Two of these plates, side by side, form the arm of a hold-down clamp. Origin: the arm's pivot. x runs rearwards and z up, with the arm closed.

- Pivot journals of 6.85 mm at (0, 0) and, for the handle, at (-7.5, 23.5).
- A rivet with 5 mm tails joins the plates at (-82, 21.5).
- An M8 spindle slides in the 8.2 mm gap between the plates, from x = -74 to -34.3. Its lower saddle bears on the arm's underside at z = 14.5 and has a tongue reaching 13 mm behind the spindle; the underside must stay straight that far.
- Walls outside the pair are 13.6 mm apart.
- Opened by 55.2 degrees, the arm lands on a flat post top at z = 8.1, x = 16 to 18.5.
- Loads on the pair: 1,570 N at the farthest spindle position or 3,560 N at the nearest; up to 7.6 kN at the pivot.
- Top no higher than z = 35.
- 100,000 a year, 200,000 strokes each.

Bending at the elbow, where the straight arm turns down to its pivot, sets the depth. The straight part ends at x = -21.3, so 1,570 N × 52.7 mm = 83 N m, half of it on each plate. At 2.5 × 14 mm the section modulus is 82 mm³ and the stress about 510 MPa. C45 in its usual quenched and tempered state yields from 490 MPa, which is too little. That calls for C45 hardened and tempered to 36 to 40 HRC, which yields at some 900 MPa, and a 5 mm radius in the elbow.

With 2.5 mm plates the pair is 13.2 mm wide and runs 0.2 mm clear of each wall. The pivot holes are 7 mm, for 0.15 mm of play. Bearing pressure is 7,600 / (2 × 2.5 × 6.85) = 222 MPa.

The plate is pierced and blanked. All three holes are made at one station, so their spacing doesn't depend on strip feed. A short flat on the rear edge is angled to lie level on the post at 55.2 degrees. The flat plate serves on either side.

The part in CadQuery (millimetres):

```python
"""Arm plate, drawn flat: y here is the brief's z, and the arm's pivot is at (-8, 30), not at the origin."""

from math import cos, radians, sin
import cadquery as cq


def swung(point, angle, about=(0, 0)):
    x, z, a = point[0] - about[0], point[1] - about[1], radians(angle)
    return about[0] + x * cos(a) - z * sin(a), about[1] + x * sin(a) + z * cos(a)


STRIP = 2.5
ARM_PIVOT = (-8, 30)
HANDLE_PIVOT = (-15.5, 53.5)
PIVOT_HOLE = 7
RIVET_D = 5
ARM_SWING = 55.2
FRONT_X = 8
FRONT_TOP = 38.1
ARM_LOW, ARM_TOP, ARM_TIP = 44.5, 58.5, -97
HEEL = [(*swung((x, FRONT_TOP), ARM_SWING, ARM_PIVOT), 1.3) for x in (FRONT_X - 1, FRONT_X + STRIP + 1.5)]  # lands flat on the front support when the arm is open
ARM = [(ARM_TIP, ARM_LOW, 4), (-26.5, ARM_LOW, 5), (-11.5, 20, 6.5), (2, 24.5, 6.5), *HEEL, (-10.5, 60, 5), (-19, 60, 6), (-23, ARM_TOP, 6), (ARM_TIP, ARM_TOP, 4)]
TIP_RIVET = (-90, (ARM_LOW + ARM_TOP) / 2)

part = cq.Workplane("XY").polyline([corner[:2] for corner in ARM]).close().extrude(STRIP / 2, both=True)
for x, y, radius in ARM:
    part = part.edges("|Z").edges(cq.selectors.NearestToPointSelector((x, y, 0))).fillet(radius)

result = (
    part.faces(">Z")
    .workplane(origin=(0, 0, 0))
    .pushPoints([ARM_PIVOT, HANDLE_PIVOT])
    .hole(PIVOT_HOLE)
    .faces(">Z")
    .workplane(origin=(0, 0, 0))
    .pushPoints([TIP_RIVET])
    .hole(RIVET_D)
)
```
